Between a drill head's gear case and its motor we need a housing that joins the two, holds the main spindle bearing and lets the whole head come off with one screw. 600 a year.

The gear case's top face is the datum. The case has a 38 H7 recess 4.3 deep and four M5 threads at ±28, ±28; stay within 74 square there. A fixed spigot, 46 in diameter and 25 long, comes down from a shoulder at height 60.

The bearing is 10 × 30 × 14, with its top at height 10. In a stall the spindle pushes it up with 1,050 N. Above it turns a coupling: 20 in diameter from height 12, 32 from 16.5 up.

The motor peaks at 8.4 N m, and the case's gears turn two of the three bits backwards at the same speed. If one of those jams, the joint must resist twice that, 16.8 N m. The head must be free to turn for alignment before it is tightened. Spigot, bearing and recess should be in line within 0.03.

Alignment decides the process. A 38 mm pilot, 4 mm high, and the 30 mm bearing seat are turned in one holding, and the 46 mm clamp bore is then cut true to them. 6061 machines quickly and keeps the head light.

The bearing pushes up against a 5 mm shoulder with a 25 mm hole for the coupling's boss. The top face, at 60 mm, bears on the spigot's shoulder, so a stall never relies on the clamp's friction.

The clamp is a ring 70 mm across and 26 mm high. A 2 mm slit runs down past it into the neck, so the ring can close. One M6 pinch screw at about 5 kN gives at least 2 × 0.15 × 5,000 × 0.023 = 34 N m, against 16.8 needed. Slackened, the head turns or drops off.

A flange 70 mm square and 11 mm thick takes the four M5 screws. The neck is 58 mm.

The part in build123d (millimetres):

```python
"""Head collar. Pilot and square flange for the gear case, with the seat of the thrust bearing; neck; and a slit ring that clamps on the motor nose."""

from build123d import *

EDGE, LEAD = 0.5, 1
MOTOR_Z = 1036
NOSE_FLANGE_T = 8
NOSE_NECK_L = 7
NOSE_D = 46
SPIGOT_PLAY = 0.01
CASE_H = 56
CASE_Z = 905
COLLAR_Z = CASE_Z + CASE_H
COLLAR_H = MOTOR_Z - NOSE_FLANGE_T - NOSE_NECK_L - COLLAR_Z
COLLAR_SQUARE, COLLAR_CORNERS, COLLAR_FLANGE_T, COLLAR_NECK_D, COLLAR_RING_D, COLLAR_RING_H = 70, 90, 11, 58, 70, 26
COLLAR_SCREWS = [(i * 28, j * 28) for i in (-1, 1) for j in (-1, 1)]
PINCH_X, PINCH_Z, PINCH_SEAT = 28, COLLAR_H - COLLAR_RING_H / 2, 12
SLIT_W, SLIT_SAW, SLIT_X, SLIT_Z = 2, 60, 43, 41  # the slit runs down the neck, and ends in the arc of a saw about this centre
PILOT_D = 38
PILOT_H = 4
COLLAR_FLOOR = 15
MAIN_D = 30
MAIN_W = 14
MAIN_SHOULDER = 25
CLEAR = {3: 3.4, 4: 4.5, 5: 5.5, 6: 6.6, 8: 9, 12: 13}
COUNTERBORE = {5: 10, 6: 11, 12: 19}
X, Y, Z = Vector(1, 0, 0), Vector(0, 1, 0), Vector(0, 0, 1)
CUT = Mode.SUBTRACT
STANDING = (Align.CENTER, Align.CENTER, Align.MIN)


def at(point, way=Z):
    """A place whose z axis points along way."""
    return Plane(origin=point, x_dir=Y if abs(Vector(way).X) > 0.9 else X, z_dir=way).location


def block(x0, x1, y0, y1, z0, z1, mode=Mode.ADD):
    with Locations(((x0 + x1) / 2, (y0 + y1) / 2, (z0 + z1) / 2)):
        Box(abs(x1 - x0), abs(y1 - y0), abs(z1 - z0), mode=mode)


def boss(d, points, way, length, mode=Mode.ADD):
    with Locations(*[at(p, way) for p in points]):
        Cylinder(d / 2, length, align=STANDING, mode=mode)


def drill(d, points, way, depth):
    boss(d, points, way, depth, CUT)


def tap_through(d, points, way, depth):
    """Tapped holes through a wall, at the thread's major diameter."""
    drill(d, points, way, depth)


def turn(profile, place=Location(), mode=Mode.ADD):
    """Revolves (radius, z) points about the z axis of place."""
    with BuildSketch(Plane.XZ) as half:
        Polygon(*profile, align=None)
    revolve(place * half.sketch, Axis.Z.located(place), mode=mode)


def rims(part, d, *levels):
    """The circular edges of one diameter at the given heights."""
    return [e for e in part.edges().filter_by(GeomType.CIRCLE)
            if abs(2 * e.radius - d) < 0.001 and any(abs(e.arc_center.Z - z) < 0.001 for z in levels)]


def stepped(start, *steps):
    """Revolves (diameter, up to z) steps that follow each other from z = start."""
    starts = [start] + [z for _, z in steps]
    turn([(0, start), *[(d / 2, z) for (d, end), begin in zip(steps, starts) for z in (begin, end)], (0, starts[-1])])


ring, rim, pilot = COLLAR_H - COLLAR_RING_H, COLLAR_RING_D / 2, PILOT_D - SPIGOT_PLAY
with BuildPart() as p:
    stepped(-PILOT_H, (pilot, 0), (COLLAR_NECK_D, ring), (COLLAR_RING_D, COLLAR_H))
    with BuildSketch():
        Rectangle(COLLAR_SQUARE, COLLAR_SQUARE)
        Circle(COLLAR_CORNERS / 2, mode=Mode.INTERSECT)
    extrude(amount=COLLAR_FLANGE_T)
    drill(NOSE_D, [(0, 0, COLLAR_FLOOR)], Z, COLLAR_H)
    drill(MAIN_SHOULDER, [(0, 0, -PILOT_H)], Z, COLLAR_H)
    drill(MAIN_D, [(0, 0, -PILOT_H)], Z, MAIN_W)
    chamfer(rims(p, COLLAR_RING_D, ring, COLLAR_H) + rims(p, NOSE_D, COLLAR_H), LEAD)
    chamfer(rims(p, pilot, -PILOT_H) + rims(p, MAIN_D, -PILOT_H), EDGE)
    drill(CLEAR[5], [(x, y, 0) for x, y in COLLAR_SCREWS], Z, COLLAR_FLANGE_T)
    block(0, rim, -SLIT_W / 2, SLIT_W / 2, SLIT_Z, COLLAR_H, CUT)
    drill(SLIT_SAW, [(SLIT_X, -SLIT_W / 2, SLIT_Z)], Y, SLIT_W)
    tap_through(6, [(PINCH_X, 0, PINCH_Z)], Y, rim)
    drill(CLEAR[6], [(PINCH_X, 0, PINCH_Z)], -Y, rim)
    drill(COUNTERBORE[6], [(PINCH_X, -PINCH_SEAT, PINCH_Z)], -Y, rim)

result = p.part
```
